We need a bearing for the rear of a mincing auger. It carries an iron journal, 24.8 mm across under 0.03 mm of tin, at 100 rpm, and also takes the auger's backward thrust: up to 3.8 kN, through a loose plastic washer 45 mm across with a 25.3 mm bore.

Take the housing's thrust boss as datum. The boss is 45 mm across. Behind it runs a 32 mm H7 bore in cast iron, open for 32.5 mm before a drain pocket. In front of it there is at most 2 mm before the washer.

The journal is pushed in blind from the front each day after washing, and should keep about 0.1 mm of play. Meat fat and some juice get in. 3,000 a year.

Thrust and journal can share one piece: a flanged bush in phosphor bronze, turned from tube, which runs on tinned iron with only fat to grease it. The body is 32.07 mm across for a press fit in the 32 mm bore, and its far end tapers to start the press. The thrust then keeps the flange home.

I bore it 25 mm. Pressing closes that slightly and leaves the journal about 0.1 of play. At 32 mm behind the shoulder it uses nearly all the seat and stops short of the drain pocket.

The flange is 45 mm across, to match boss and washer, and 2 thick. A 30 degree lead-in, 1.5 deep, guides the journal in. That leaves about 1,030 mm² under the washer, so 3.8 kN makes 3.7 MPa.

The part in CadQuery (millimetres):

```python
"""Rear bush. z = 0 is the shoulder of its flange, on whose face the washer runs."""

from math import radians, tan
import cadquery as cq

WASHER_D = 45
BUSH_D, BUSH_BORE, BUSH_L, BUSH_GRIP, BUSH_FLANGE_T = 32, 25, 32, 0.07, 2  # the thrust keeps its flange home
BUSH_MOUTH = 1.5  # lead-in for the journal
LEAD_IN = tan(radians(30))  # slope of the mouth that guides the journal home


def turned(*outline):
    """A solid of revolution about Z, from (diameter, height) corners."""
    return (
        cq.Workplane("XZ")
        .polyline([(d / 2, z) for d, z in outline])
        .close()
        .revolve(360, (0, 0, 0), (0, 1, 0))
    )


d = BUSH_D + BUSH_GRIP
result = turned(
    (BUSH_BORE + 2 * BUSH_MOUTH * LEAD_IN, -BUSH_FLANGE_T),
    (WASHER_D, -BUSH_FLANGE_T),
    (WASHER_D, 0),
    (d, 0),
    (d, BUSH_L - 1.5),
    (d - 1, BUSH_L),
    (BUSH_BORE, BUSH_L),
    (BUSH_BORE, BUSH_MOUTH - BUSH_FLANGE_T),
)
```
